Inside a robot's wrist a 50 W motor drives a small reducer directly, and both must share one axis to within 0.02 mm. Your part goes between them, in a 47 mm bore.

From the motor's face: a 20 mm pilot 2 mm high, a shaft 8 mm thick and 8.5 mm long with a 10 mm collar up to 2.3 mm, and four M3 threads on a 35 mm circle at 45°. The motor is 34 mm square.

The reducer's end face has a 37 H7 recess, 2 mm deep, and two M2.5 threads on a 41.5 mm circle, in line with the motor's flats. Its input hub, 14 mm across, sticks out 1.5 mm from that face, needs 6 mm of shaft and must not rub on the motor.

The peak torque is only 0.36 N m. The reducer is fitted after the motor is already on your part. Yearly need: 1,500.

The hub leaves almost no choice of thickness. It needs 6 of the shaft's 8.5 mm, so it ends 2.5 mm from the motor's face, 0.2 mm clear of the collar. As it sticks out 1.5 mm, the faces of motor and reducer must be 4 mm apart.

The part is therefore a 4 mm ring of 6061-T6, turned and drilled, 46.6 mm across to slide into the wrist. A 20 mm bore takes the motor's pilot and a 1.5 mm long spigot enters the 37 mm recess, each with a tight fit. The bore also lets the hub through.

Sliding fits would miss the common axis. With 0.02 mm of clearance at nominal size, an H7 recess that is 0.025 mm over size gives the spigot 0.045 mm, and even with a full-size motor pilot the two can stand 0.0225 + 0.01 = 0.0325 mm off centre instead of 0.02. The spigot is therefore turned to 37 m6 (37.009 to 37.025 mm) and the bore to 20 N6 (19.976 to 19.989 mm). The brief gives the motor's pilot no tolerance, so the motor's maker is asked for the usual h7, 19.979 to 20 mm.

At the loosest, the spigot then has 0.016 mm of clearance and the pilot 0.010 mm. Spigot and bore are turned in one clamping, with their axes at most 0.005 mm apart: 0.008 + 0.005 + 0.005 = 0.018 mm. At the tightest, the spigot is 0.025 mm too large for its recess and the bore 0.024 mm too small for the pilot. The screws draw the parts home, each tightened a little in turn; the spigot takes roughly 1 kN at worst, and its two M2.5 screws can pull 3 kN. The price is that motor and reducer may no longer come apart by hand.

The motor's screws go in first, from the reducer's side, so their heads are countersunk flush. On the 35 mm circle they run into the spigot, which is cut away by 8 mm round each one. Two M2.5 screws then come from the motor's side, where their heads just pass its flats.

CAD program (OpenSCAD, mm):

```openscad
// J6 adapter.

$fn = 192;
eps = 0.01;

CLEAR_M2_5 = 2.9;  // ISO 273, medium
CLEAR_M3 = 3.4;
SINK_M3 = 6.72;  // ISO 10642
// spigot over and bore under nominal size: the middles of 37 m6 and 20 N6; turned in one clamping, axes within 0.005
SPIGOT_GRIP = 0.017;
PILOT_GRIP = 0.0175;

MOTOR_50_PCD = 35;
MOTOR_50_ANGLES = [45, 135, 225, 315];
MOTOR_50_PILOT = 20;
GEAR_6_BODY_D = 47;
GEAR_6_MOUTH = 37;  // H7 in the case's back, for the spigot of a cable sleeve or a motor adapter

J6_SPIGOT = 1.5;
J6_ADAPTER_SCREWS_PCD = 41.5;
J6_ADAPTER_SCREWS_ANGLES = [0, 180];
J6_ADAPTER_T = 4;

SCREW_WAY_D = 8;  // way through the spigot
LEAD = 0.3;  // lead-in on each proud edge

// Places its children on a circle of diameter d.
module polar(d, angles) {
    for (a = angles)
        rotate([0, 0, a])
            translate([d / 2, 0, 0])
                children();
}

module turned_piece() {
    flange = (GEAR_6_BODY_D - 0.4) / 2;
    spigot = (GEAR_6_MOUTH + SPIGOT_GRIP) / 2;
    bore = (MOTOR_50_PILOT - PILOT_GRIP) / 2;
    top = J6_ADAPTER_T + J6_SPIGOT;

    rotate_extrude()
        polygon([
            [flange - LEAD, 0],
            [flange, LEAD],
            [flange, J6_ADAPTER_T - LEAD],
            [flange - LEAD, J6_ADAPTER_T],
            [spigot, J6_ADAPTER_T],
            [spigot, top - LEAD],
            [spigot - LEAD, top],
            [bore + LEAD, top],
            [bore, top - LEAD],
            [bore, LEAD],
            [bore + LEAD, 0]
        ]);
}

// Countersunk hole with the way through the spigot above it.
module motor_screw_hole() {
    rotate_extrude()
        polygon([
            [0, -eps],
            [CLEAR_M3 / 2, -eps],
            [CLEAR_M3 / 2, J6_ADAPTER_T - (SINK_M3 - CLEAR_M3) / 2],
            [SINK_M3 / 2, J6_ADAPTER_T],
            [SCREW_WAY_D / 2, J6_ADAPTER_T],
            [SCREW_WAY_D / 2, J6_ADAPTER_T + J6_SPIGOT + eps],
            [0, J6_ADAPTER_T + J6_SPIGOT + eps]
        ]);
}

difference() {
    turned_piece();

    // motor screw holes
    polar(MOTOR_50_PCD, MOTOR_50_ANGLES)
        motor_screw_hole();

    // gear screw holes
    polar(J6_ADAPTER_SCREWS_PCD, J6_ADAPTER_SCREWS_ANGLES)
        translate([0, 0, -eps])
            cylinder(d = CLEAR_M2_5, h = J6_ADAPTER_T + 2 * eps);
}
```
